This is the body of a motor's optical encoder: it holds two 6800 bearings (10 x 19 x 5) with a 0.5 mm spacer between them, and the sensor board over a turning 26 mm code disc. From its mounting plane, the bearings start at 2.2 mm, the disc lies from 14.2 to 15.2 mm, and the 38 mm round board sits at 17.8 mm, held by M2 screws at 0 and 180 degrees and located by 2 mm dowels at 135 and 270, all at 16.4 mm radius. A flat spring holds the body against turning by M2 screws at 90 and 270 degrees on the same radius, and must flex freely elsewhere; the encoder runs at about 95 C in a sealed space 54 mm across, and 60,000 a year are needed.

Board and bearings must keep their places to each other, so one piece carries both. It is a die-cast A380 cup, with the bearing seat bored and the rim faced in one chucking; that keeps the board square to the disc.

The bearings sit in a central tube 13 mm high, just over the 12.7 mm that they reach. The seat is 19.02 mm, with 0.02 mm for adhesive: pressing would squeeze such thin rings. A 15 mm lip under the seat stops the outer ring.

Five 5 mm columns inside the wall take screws and dowels. There are five for six places, because the column at 270 degrees takes a screw from below and a dowel from above. They stay 0.8 mm clear of the code disc. The dowels aren't opposite each other, so the board fits one way only. Underneath, only two small pads touch the spring; the rest stands back by 0.6 mm.

The part in build123d (millimetres):

```python
"""Encoder base."""

from math import cos, radians, sin, tan
from build123d import *

LEAD_IN = 0.5
CAST_DRAFT = 1.5
CAST_R = 1
BOND_PLAY = 0.02
BASE_D, BASE_WALL, BASE_H, BASE_PAD_H, BASE_FLOOR = 38, 2, 17.8, 0.6, 2.2
BASE_TUBE_D, BASE_TUBE_H, BASE_LIP_D = 22.6, 13, 15
COLUMN_D = 5
COLUMN_AT = 16.4
M2_THREAD = 5.5
M2_DRILL = 7.5
DOWEL = (2, 6)
DOWEL_TURNS = (135, 270)
DOWEL_DEPTH = 4
ENCODER_BEARING = (10, 19, 5)


def polar(r, angle):
    return r * cos(radians(angle)), r * sin(radians(angle))


def turned(corner, angle):
    """The corner (x, y, ...) turned about the origin."""
    (x, y, *rest), (c, s) = corner, polar(1, angle)
    return x * c - y * s, x * s + y * c, *rest


def around(corners, count):
    """The corners repeated evenly about the origin."""
    return [turned(corner, 360 * k / count) for k in range(count) for corner in corners]


TETHER_SCREWS = around([(0, COLUMN_AT)], 2)
BOARD_SCREWS = around([(COLUMN_AT, 0)], 2)
DOWELS = [polar(COLUMN_AT, turn) for turn in DOWEL_TURNS]
COLUMNS = [*BOARD_SCREWS, *TETHER_SCREWS, DOWELS[0]]


def outline(corners, plane=Plane.XY):
    """A sketch through corners (x, y) or (x, y, radius)."""
    with BuildSketch(plane) as sketch:
        with BuildLine():
            FilletPolyline([c[:2] for c in corners], radius=[c[2] if len(c) > 2 else 0 for c in corners], close=True)
        make_face()
    return sketch.sketch


def half_section(corners):
    """A sketch through corners (r, z), to be revolved about z."""
    return outline(corners, Plane.XZ)


def drafted(sketch, way, angle):
    """A prism from the sketch along the vector way, which narrows by the draft angle as it goes."""
    prisms, along = [], Vector(way).normalized()
    for face in sketch.faces():
        prism = Solid.extrude(face, way)
        walls = [f for f in prism.faces() if abs(f.normal_at().dot(along)) < 0.5]
        prisms.append(prism.draft(walls, Plane(face.center(), z_dir=along), angle))
    return prisms


def tapped(d, thread, drilled, core):
    """A blind tapped hole that runs down z from the origin, with its drill point."""
    point = core / 2 / tan(radians(70))
    with BuildPart() as hole:
        revolve(half_section([(0, 0), (d / 2, 0), (d / 2, -thread), (core / 2, -thread), (core / 2, -drilled), (0, -drilled - point)]), Axis.Z)
    return hole.part


def base_casting(stock=0):
    """A cup with a tube for the bearings, and five columns for screws and dowels."""
    with BuildPart() as cup:
        top = Plane.XY.offset(BASE_H + stock)
        with BuildSketch(top, mode=Mode.PRIVATE) as rim:
            Circle(BASE_D / 2)
        add(drafted(rim.sketch, (0, 0, BASE_PAD_H - BASE_H - stock), CAST_DRAFT))
        with BuildSketch(top, mode=Mode.PRIVATE) as room:
            Circle(BASE_D / 2 - BASE_WALL)
            with Locations(COLUMNS):
                Circle(COLUMN_D / 2, mode=Mode.SUBTRACT)
            fillet([v for v in room.vertices() if abs(Vector(v.X, v.Y).length - BASE_D / 2 + BASE_WALL) < 0.01], 1.5 * CAST_R)
        hollow = drafted(room.sketch, (0, 0, BASE_FLOOR - BASE_H - stock), CAST_DRAFT)[0]
        add(hollow.fillet(CAST_R / 2, hollow.edges().group_by(Axis.Z)[0]), mode=Mode.SUBTRACT)
        root = BASE_TUBE_D / 2 + (BASE_TUBE_H - BASE_FLOOR) * tan(radians(2 * CAST_DRAFT))
        revolve(half_section([(0, BASE_TUBE_H), (BASE_TUBE_D / 2, BASE_TUBE_H), (root, BASE_FLOOR, CAST_R / 2),
                              (root + CAST_R, BASE_FLOOR), (root + CAST_R, BASE_PAD_H), (0, BASE_PAD_H)]), Axis.Z)
        with Locations([(*p, 0) for p in TETHER_SCREWS]):
            Cone(COLUMN_D / 2 - BASE_PAD_H, COLUMN_D / 2 - BASE_PAD_H / 2, BASE_PAD_H, align=(Align.CENTER, Align.CENTER, Align.MIN))
    return cup.part


BASE_SEAT_R = (ENCODER_BEARING[1] + BOND_PLAY) / 2
BASE_SEAT = [(BASE_SEAT_R + LEAD_IN, BASE_TUBE_H), (BASE_SEAT_R, BASE_TUBE_H - LEAD_IN), (BASE_SEAT_R, BASE_FLOOR), (BASE_LIP_D / 2, BASE_FLOOR), (BASE_LIP_D / 2, 0)]

with BuildPart() as base:
    add(base_casting())
    revolve(half_section([(0, BASE_TUBE_H), *BASE_SEAT, (0, 0)]), Axis.Z, mode=Mode.SUBTRACT)
    with Locations([Pos(x, y, 0) * Rot(X=180) for x, y in TETHER_SCREWS], [Pos(x, y, BASE_H) for x, y in BOARD_SCREWS]):
        add(tapped(2, M2_THREAD, M2_DRILL, 1.6), mode=Mode.SUBTRACT)
    with Locations([(x, y, BASE_H) for x, y in DOWELS]):
        add(tapped(DOWEL[0], DOWEL_DEPTH + 1, DOWEL_DEPTH + 2, DOWEL[0] - 0.1), mode=Mode.SUBTRACT)

result = base.part
```
